Spent coffee pucks, 43 mm across and up to 12 g dry, drop into this container inside an espresso machine. It should hold ten, and it rides out to the front on the drip tray, to be lifted off and rinsed.

In mm, x from the middle, y rearward, z up from the table:

- Tray: carries it on two ribs at x ±44, top z 14; side walls at x ±51.5 there and ±51.7 at their rim, z 33; rear wall at y 53.
- Machine's front: flush at y −92. The opening is x −59 to 59.7, z 44 to 115, and must look closed.
- Pucks leave over an edge at y 51, z 106.
- Chassis wall inside at x −57.
- Safety switch: plunger pointing down at x −53.7, y 24, free tip at z 88.8. It must be pressed 2.2 mm when the container is home.

200,000 a year; wet, warm, washed often.

Ten pucks of 12 g take about 0.24 litres solid, but they fall loosely. The box uses the room between the tray's walls: 103.8 mm wide and 140.5 mm long outside, with a rim at z 88, which gives 0.95 litres. Its rear wall ends at y 48.5, just in front of the edge that the pucks leave.

It is moulded in ABS, which bears rinsing and takes a gloss, parted at the rim. The floor is 2 mm thick and the walls 2 mm at the rim, growing to 2.6 mm below, and the drafted sides also let it drop easily into the tray.

The front is a plate of 116.8 mm, wider than the box, from z 44.5 to 114.5. It closes the machine's opening with narrow gaps.

A small cam on the left rim stands 3 mm high, to z 91, and so presses the switch 2.2 mm. Its rear slope rises 3 mm in 10, which pushes the plunger up gently as the bin slides in.

The part in FreeCAD (millimetres):

```python
"""Bin."""

import math

import FreeCAD as App
import Part
from FreeCAD import Vector

DRAFT = 0.55
BASE_Z = 44
FRONT = -92
SEAM_X = 59
BIN_TOP = 114.5
BIN_Z, BIN_RIM, BIN_REAR = 14, 88, 48.5
CAM_Y = 24
CAM_Z = BIN_RIM + 3

ORIGIN = Vector(0, 0, 0)
X_AXIS = Vector(1, 0, 0)
Z_AXIS = Vector(0, 0, 1)


def frustum(x, y, top_x, top_y, height):
    """A four-sided frustum centred on the z axis, from half sizes at its foot and top."""
    wedge = Part.makeWedge(-x, 0, -y, -top_y, -top_x, x, height, y, top_y, top_x)
    return wedge.rotated(ORIGIN, X_AXIS, 90)


def block(a, b, r=0, draft=DRAFT):
    """A box between two corners: full size at the first, drafted toward the second along z."""
    (x0, y0, z0), (x1, y1, z1) = a, b
    x, y, height = abs(x1 - x0) / 2, abs(y1 - y0) / 2, abs(z1 - z0)
    inset = height * math.tan(math.radians(draft))
    if r:
        # a cross of two frustums, with a quarter cone in each corner
        cx, cy = x - r, y - r
        quarter = Part.makeCone(r, r - inset, height, ORIGIN, Z_AXIS, 90)
        parts = [frustum(cx, y, cx, y - inset, height)]
        for i, (sx, sy) in enumerate([(1, 1), (-1, 1), (-1, -1), (1, -1)]):
            corner = quarter.rotated(ORIGIN, Z_AXIS, 90 * i)
            parts.append(corner.translated(Vector(sx * cx, sy * cy, 0)))
        solid = frustum(x, cy, x - inset, cy, height).multiFuse(parts).removeSplitter()
    else:
        solid = frustum(x, y, x - inset, y - inset, height)
    if z1 < z0:
        solid = solid.rotated(ORIGIN, X_AXIS, 180)
    return solid.translated(Vector((x0 + x1) / 2, (y0 + y1) / 2, z0))


box = (
    block((-51.9, FRONT, BIN_RIM), (51.9, BIN_REAR, BIN_Z), r=2)
    .fuse(block((-SEAM_X + 0.6, FRONT, BIN_RIM), (SEAM_X - 0.6, FRONT + 2.8, BASE_Z + 0.5)))
    .removeSplitter()
    .cut(block((-49.9, FRONT + 2.8, BIN_RIM), (49.9, BIN_REAR - 2, BIN_Z + 2), r=2, draft=1))
    .fuse(block((-SEAM_X + 0.6, FRONT, BIN_RIM), (SEAM_X - 0.6, FRONT + 2.8, BIN_TOP)))
    .fuse(block((-55.3, CAM_Y - 10, BIN_RIM), (-51.5, CAM_Y + 17, BIN_RIM - 2)))
    .removeSplitter()
)

# its ramp works the safety switch
ramp = Part.Face(
    Part.makePolygon(
        [
            Vector(-55, CAM_Y - 9, BIN_RIM),
            Vector(-55, CAM_Y + 16, BIN_RIM),
            Vector(-55, CAM_Y + 6, CAM_Z),
            Vector(-55, CAM_Y - 7, CAM_Z),
            Vector(-55, CAM_Y - 9, BIN_RIM),
        ]
    )
).extrude(Vector(3, 0, 0))

result = box.fuse(ramp).removeSplitter()
Part.show(result)
```
